- Each leg of a small dancing robot swings ±26° on this pin, about twice a second.
- Positions run along the pin's axis in mm, from the rear face of the nylon gear frame's eye.
- Frame: 2.96 hole from 0 to 3.8. The pin must stay fixed here.
- Leg hub, acetal: 3.08 bore from 3.95 to 20.05. It turns on the pin.
- Gear cover: 3.1 hole from 20.2 to 24.0. It supports the far end.
- The pin goes in from the rear, through frame, hub and cover in turn, and must not pass through.
- Load: a child's pull of 30 N at the heel forces the leg against a stop close to the axis. The hub then tilts on the pin and presses on it with up to 360 N, about 2 mm from the frame.
- Greased, indoors.
- 200,000 a year, two in each robot.

Between the two supports the pin spans 16.4 mm. With 360 N at 2 mm from the frame, the bending moment is 360 × 2 × 14.4 / 16.4 = 632 N mm. A 3 mm round section has 2.65 mm³, so the stress is 239 MPa. Drawn steel wire should bear that; it is to be tested.

The shape is a wire with a head, and 200,000 a year suits cold heading in one blow from C10C. Turning would waste the stock round the shank. Nickel plating keeps rust off.

The shank is 24 mm long and ends flush with the cover's eye. Its tip has a 0.3 mm chamfer to find three holes in a row.

The head, 4.6 mm across and 1 mm thick, stops the pin at the frame. A knurl under it grips the nylon, so that the hub turns on the pin and the pin does not turn in the frame. Only 0.04 mm of press would hold a plain shank, and nylon slackens in time. The knurl is straight, rolled on after heading, and runs from 0.5 to 3.3 mm. At 3.15 mm across, its crests bite 0.095 mm into the wall of the 2.96 hole. It ends 0.65 mm short of the hub's 3.08 bore.

The model, in CadQuery:

```python
"""Hip pin. The knurl under its head grips the gear frame."""

import math

import cadquery as cq

HIP_PIN_D = 3
HIP_PIN_L = 24
HIP_PIN_HEAD = (4.6, 1)
KNURL_D, KNURL_ROOT, KNURL_RIDGES = 3.15, 2.85, 30  # across its crests and its grooves
KNURL_Z = (0.5, 3.3)  # it ends inside the frame, short of the hub

r, (head, thick), (z0, z1) = HIP_PIN_D / 2, HIP_PIN_HEAD, KNURL_Z
ridges = [
    (
        (KNURL_D, KNURL_ROOT)[k % 2] / 2 * math.cos(math.pi * k / KNURL_RIDGES),
        (KNURL_D, KNURL_ROOT)[k % 2] / 2 * math.sin(math.pi * k / KNURL_RIDGES),
    )
    for k in range(2 * KNURL_RIDGES)
]

pin = (
    cq.Workplane("XY", origin=(0, 0, -thick))
    .circle(head / 2)
    .extrude(thick)
    .faces(">Z")
    .workplane()
    .circle(r)
    .extrude(z0)
    .faces(">Z")
    .workplane()
    .polyline(ridges)
    .close()
    .extrude(z1 - z0)
    .faces(">Z")
    .workplane()
    .circle(r)
    .extrude(HIP_PIN_L - z1)
    .faces(">Z")
    .edges()
    .chamfer(0.3)
)

result = pin
```
